A pusher motor is screwed to a 3 mm aluminium plate that closes the tail cone of a drone, and its thrust, about 15 N forward, has to reach the cone's two thin shells. The seat lies against the plate's front face; measured forward from that face and up from the motor axis, the shells meet at 19 mm up, are 49 mm wide and 53 mm high outside at the plate, have 1.4 mm walls and widen forward, and an air outlet in the lower one begins 10.2 mm ahead. Four M3 button heads, 5.7 mm across, stand on the plate on a 25 mm circle and must be reached from the front, while a 5 mm motor lead in a 6.4 mm sleeve comes through 21.5 mm above the axis; plan on 150 seats a year.

The seat must fit a tapering, oval cone on the outside and stay open in the middle. A printed ring in solid ASA does both, and ASA bonds readily to shells of the same plastic.

It fills the corner between plate and shells with a 0.15 mm glue line all round; only its front 1.5 mm runs straight, for a square edge, and there the gap opens to about 0.7 mm at the top. Because it crosses the joint, it also laps the two shells together there. It is 10 mm long, so it ends just at the outlet's edge and doesn't block the air. The load is light: 15 N over a bonded rim 8.5 mm long.

The 37 mm bore leaves about 3 mm outside the screw heads, so a key can reach all four. An 8 mm hole for the lead's sleeve breaks into the top of the bore. The seat prints on its flat rear face, which becomes the bearing face on the plate.

The part in CadQuery (millimetres):

```python
"""Firewall seat. Laps the seam of the tail cone, and passes the pusher's thrust from the firewall into both shells.
x is forward and z up. The firewall is the motor's plate: its front face is at x = -277.2, and the motor's axis at y = 0, z = -27."""

from math import cos, pi, radians, sin, tan
import cadquery as cq

SIDES = (-1, 1)  # right, left
BOND = 0.15
BODY_WALL = 1.4
SKIRT = 4
PARTING = -8
BODY_END = -280
POD = [(-292, 22.5, -2, -48), (-255, 28.5, 12, -53), (-215, 37, 28, -61), (-170, 48, 42, -75), (-120, 58, 51, -90),
       (-68, 64, 55, -102), (-16, 66, 55.5, -107), (36, 66, 53, -108), (88, 64.5, 48, -105)]
POD_FULLNESS = {1: 2.0, -1: 2.5}
RIB_T = 3
PUSHER_Z = -27
PUSHER_MOTOR = (42, 28)
FIREWALL_X = BODY_END - 0.2
SEAT_L = 10
PUSHER_LEAD_Z = PUSHER_Z + PUSHER_MOTOR[0] / 2 + 0.5  # at the rim of the motor's foot, where its lead leaves


def inset(grid, wall):
    """Sections (x, y, height) moved in by a wall's thickness, each within its own plane."""
    grid = [[cq.Vector(*p) for p in row] for row in grid]
    rows = []
    for i, row in enumerate(grid):
        before, after = grid[max(i - 1, 0)], grid[min(i + 1, len(grid) - 1)]
        normals = [(row[min(j + 1, len(row) - 1)] - row[max(j - 1, 0)]).cross(after[j] - before[j]).normalized() for j in range(len(row))]
        inward = -1 if normals[len(row) // 2].z > 0 else 1
        flat = [cq.Vector(0, n.y, n.z) for n in normals]
        rows.append([p + n * (inward * wall / n.dot(n)) for p, n in zip(row, flat)])
    return rows


def smooth(rows, steps=3):
    """More rows between the given ones, on a Catmull-Rom curve: a loft through few sections ripples."""
    def beyond(a, b, c):
        return [3 * p - 3 * q + r for p, q, r in zip(a, b, c)]
    padded = [beyond(*rows[:3]), *rows, beyond(*rows[:-4:-1])]
    return [[b + t * (c - a + t * (2 * a - 5 * b + 4 * c - d + t * (3 * (b - c) + d - a))) / 2 for a, b, c, d in zip(*padded[k:k + 4])]
            for k in range(len(rows) - 1) for t in (i / steps for i in range(steps))] + [rows[-1]]


def curve(points):
    return cq.Edge.makeSpline(points, parameters=list(range(len(points))))


def half_body(grid, wall, side, level):
    """The solid under a grid of sections, above (side 1) or below (-1) the parting at z = level."""
    wires = []
    for row in inset(grid, wall):
        points = [cq.Vector(p.x, p.y, level + side * p.z) for p in row]
        feet = [cq.Vector(p.x, p.y, level - side * (SKIRT + wall)) for p in (points[-1], points[0])]
        wires.append(cq.Wire.assembleEdges([curve(points), *cq.Wire.makePolygon([points[-1], *feet, points[0]]).Edges()]))
    return cq.Solid.makeLoft(wires)


def oval(x, half, height, fullness):
    """Half a superellipse across x, whose sides lean in by 2 degrees of draft."""
    points = []
    for k in range(17):
        c, s = cos(k * pi / 16), sin(k * pi / 16)
        r = (abs(c) ** fullness + s ** fullness) ** (-1 / fullness)
        points.append((x, (half - height * r * s * tan(radians(2))) * r * c, height * r * s))
    return points


def pod(side, wall=0):
    rows = [oval(x, half, top - PARTING if side > 0 else PARTING - bottom, POD_FULLNESS[side]) for x, half, top, bottom in smooth(POD)]
    return half_body(rows, wall, side, PARTING)


rear = FIREWALL_X + RIB_T + BOND
halves = []
for side in SIDES:
    half = (
        cq.Workplane("XY")
        .box(SEAT_L, 80, 60, centered=(False, True, False))
        .translate((rear, 0, PARTING - 60 * (side < 0)))
        .intersect(cq.Workplane(obj=pod(side, BODY_WALL + BOND)))
    )
    across = cq.Face.makePlane(200, 200, (rear + SEAT_L - 1.5, 0, 0), (1, 0, 0))
    rim = half.val().intersect(across).Faces()[0].translate(cq.Vector(-SEAT_L, 0, 0))
    prism = cq.Solid.extrudeLinear(rim, cq.Vector(2 * SEAT_L, 0, 0))
    halves.append(half.intersect(cq.Workplane(obj=prism)))  # no feather edge

rear_plane = cq.Workplane("YZ", origin=(rear, 0, 0))
result = (
    halves[0]
    .union(halves[1])
    .cut(rear_plane.moveTo(0, PUSHER_Z).circle(37 / 2).extrude(SEAT_L))
    .cut(rear_plane.moveTo(0, PUSHER_LEAD_Z).circle(8 / 2).extrude(SEAT_L))
)
```
